A drone's battery tray rests on two painted round tubes of 30 mm. This part is the upper half of the clamp between tray and tube. Heights are from the tube's axis.

- The tray's floor, 2 mm thick, has its underside at 18.5 mm. It is held by two M3 × 8 screws from above, 37 mm apart across the tube; one of them also passes a strap's foot, 1.6 mm thick.
- The lower half of the clamp has its top at −0.5 mm. Two M3 × 20 screws come up through it on the same two lines and pass its 12 mm ears.
- Tightening must grip the tube before the halves touch.
- Load: a quarter of a 25 kg battery at ten times its weight, about 620 N down.
- Open to rain and dirt.
- Four per drone, 800 a year.

The shape is the same all along the tube, so it can be cut flat: laser-cut from 6 mm 6061-T6, then drilled and tapped through the edge.

It is 45 mm wide and stands from 0.5 to 18.5 mm, with a half-round of 15 mm radius. The 1 mm gap to the lower half lets the screws grip the tube. Over the tube's crown 3.5 mm is left. The load goes straight down into the tube there, at 620 / (30 × 6) = 3.4 MPa.

Upper and lower screws share the same lines, so one hole on each side runs right through, tapped M3 from both ends. Of the 18 mm the lower screw enters 7 mm and the upper one 6 mm, or 4.4 mm under the strap's foot, so at least 5 mm stays between their tips. The 6 mm plate leaves 1.5 mm on either face of the thread, and 2 mm remains between thread and tube. Anodising protects it.

CAD program (build123d, mm):

```python
"""Saddle. Flat, round the cross tube at the origin; y is up. Its two threads take the tray's screws from above and the cap's from below."""

from build123d import *

GEAR_D = 30
CROSS_Z = 421.5
TRAY_Z = 440
SADDLE_T = 6
SADDLE_W = 45
SADDLE_PITCH = 37
SADDLE_GAP = 1
SIDES = (-1, 1)


def outline(points, mode=Mode.ADD):
    """A polygon in the open sketch, whichever way round its points run."""
    area = sum(a[0] * b[1] - a[1] * b[0] for a, b in zip(points, [*points[1:], points[0]]))
    return Polygon(*(points if area > 0 else points[::-1]), align=None, mode=mode)


def polygon(points, radius=0):
    with BuildSketch(mode=Mode.PRIVATE) as shape:
        outline(points)
        if radius:
            fillet(shape.vertices(), radius)
    return shape.sketch


def across(x, z, y=0, way=1):
    """A place whose z axis runs along y, for holes and screws across a piece."""
    return Plane((x, y, z), x_dir=(1, 0, 0), z_dir=(0, way, 0)).location


SADDLE_H = TRAY_Z - CROSS_Z

with BuildPart() as saddle:
    with BuildSketch():
        add(polygon([(-SADDLE_W / 2, SADDLE_GAP / 2), (SADDLE_W / 2, SADDLE_GAP / 2), (SADDLE_W / 2, SADDLE_H), (-SADDLE_W / 2, SADDLE_H)], 1))
        Circle(GEAR_D / 2, mode=Mode.SUBTRACT)
    extrude(amount=SADDLE_T)
    with Locations(*[across(side * SADDLE_PITCH / 2, SADDLE_T / 2) for side in SIDES]):
        Cylinder(3 / 2, 3 * SADDLE_H, mode=Mode.SUBTRACT)

result = saddle.part
```
